This screw works a wire clamp: its tip stands on a fixed copper strip while its M6 x 1 thread draws up a cage, whose tapped roof, 3.25 mm thick, moves from 0.3 mm above the strip (open) to 8.4 mm above it (closed). A plastic ring 20.8 mm above the strip, with a 7 mm hole for the screwdriver, has to keep the screw in when it is loosened. Installers use flat or size 2 cross-head screwdrivers and tighten to 4 N m, which loads the screw with about 3.8 kN. The yearly number is 250,000.

The ring sets the overall length. A shank of 17 mm and a head of 3.6 mm add up to 20.6 mm and leave 0.2 mm, so on loosening the head meets the ring at once and the cage goes down instead of the screw coming up. The head is 10 mm across and cannot pass the 7 mm hole.

The closed cage reaches 11.65 mm up the shank; thread over 15.7 mm covers that. A 0.5 mm chamfer at the tip helps to start it in the cage.

The head has a slot 1.4 mm wide and 1.6 mm deep, and a cross recess 2.6 mm deep, so either screwdriver fits.

Load in the core is modest, 3,800 N / 20 mm² = 190 MPa, but recess and tip must not wear. So the screw is cold headed from 23MnB4 with its cross recess, slotted, thread rolled, hardened to class 8.8 and zinc plated.

CAD program (build123d, mm):

```python
"""Terminal screw."""

from build123d import *

SCREW_D = 6
SCREW_L = 17
HEAD_D = 10
HEAD_H = 3.6
SLOT_W = 1.4
SLOT_H = 1.6
CROSS = 5
CROSS_H = 2.6
CUT = Mode.SUBTRACT
UP = (Align.CENTER, Align.CENTER, Align.MIN)
DOWN = (Align.CENTER, Align.CENTER, Align.MAX)

with BuildPart() as screw:
    Cylinder(SCREW_D / 2, SCREW_L, align=UP)
    with Locations((0, 0, SCREW_L)):
        Cylinder(HEAD_D / 2, HEAD_H, align=UP)
    chamfer(screw.edges().sort_by(Axis.Z)[0], 0.5)
    fillet(screw.edges().sort_by(Axis.Z)[-1], 0.3)
    with Locations((0, 0, SCREW_L + HEAD_H)):  # slot and size 2 cross recess
        Box(HEAD_D, SLOT_W, SLOT_H, align=DOWN, mode=CUT)
        Box(CROSS, SLOT_W, CROSS_H, align=DOWN, mode=CUT)
        Box(SLOT_W, CROSS, CROSS_H, align=DOWN, mode=CUT)

result = screw.part
```
